Each jaw of a carton clamp is an aluminium plate 10 thick, moved by a link. This part joins the link to the plate.

Datum: the plate's inner face and its lower edge. The link ends in a ball joint with a 10 mm bore and a ball 14 wide. The bore is vertical, its centre 28 from the face and 387 above the edge. Nothing may hang far below the joint, because the carton's top comes up there. The plate's upper edge is at 440.

The link pulls and pushes almost square to the plate. If one jaw is blocked, it carries the cylinder's whole 1,180 N. The joint has to be removable from below. Two per clamp, 600 a year.

The ball's upper face lies at 387 + 7 = 394 above the edge, so the block's underside goes there and the ball is screwed straight against it. An M10 thread, 14 deep, takes the screw from below. Only the screw's head hangs under the joint.

The block stands 45 out from the plate, which leaves 17 mm of metal beyond the thread's axis. It is 25 high and 30 wide. Two M6 screws come through the plate into its end.

The pull acts 19.5 below those screws and tries to tip the block about its upper edge. The screws then share 1,180 × 32 / 12.5 = 3.0 kN, or 1.5 kN each, which is light for M6.

A plain rectangle can be sawn from 6061-T6 flat bar, tapped in a jig and tumbled, with no milling.

The part in CadQuery (millimetres):

```python
"""Link block, built from the middle of its foot: Z out from the plate's inner face, Y up. The origin lies 406.5 above the plate's lower edge."""

import math
import cadquery as cq

JAW_OPEN = 490
LINK_Y = 462
PITCH = {3: 0.5, 4: 0.7, 5: 0.8, 6: 1, 8: 1.25, 10: 1.5, 12: 1.75, 16: 2}
CORE = {3: 2.5, 4: 3.3, 5: 4.2, 6: 5, 8: 6.8, 10: 8.5, 12: 10.2, 16: 14}
LINK_BLOCK = (30, 25, 45)


def tapped(plane, spot, m, thread):
    """A tapped hole with its drill point, running from the spot along the plane's local y."""
    r = CORE[m] / 2
    depth = thread + math.ceil(3 * PITCH[m])
    return (
        cq.Workplane(plane, origin=spot)
        .polyline([(0, 0), (m / 2, 0), (m / 2, thread), (r, thread), (r, depth), (0, depth + 0.6 * r)])
        .close()
        .revolve(360, (0, 0, 0), (0, 1, 0))
    )


size = LINK_BLOCK

result = cq.Workplane("XY").box(*size, centered=(True, True, False))
for x in (-7.5, 7.5):
    result = result.cut(tapped("XZ", (x, 0, 0), 6, 12))
result = result.cut(tapped("XY", (0, -size[1] / 2, JAW_OPEN - LINK_Y), 10, 14))
```
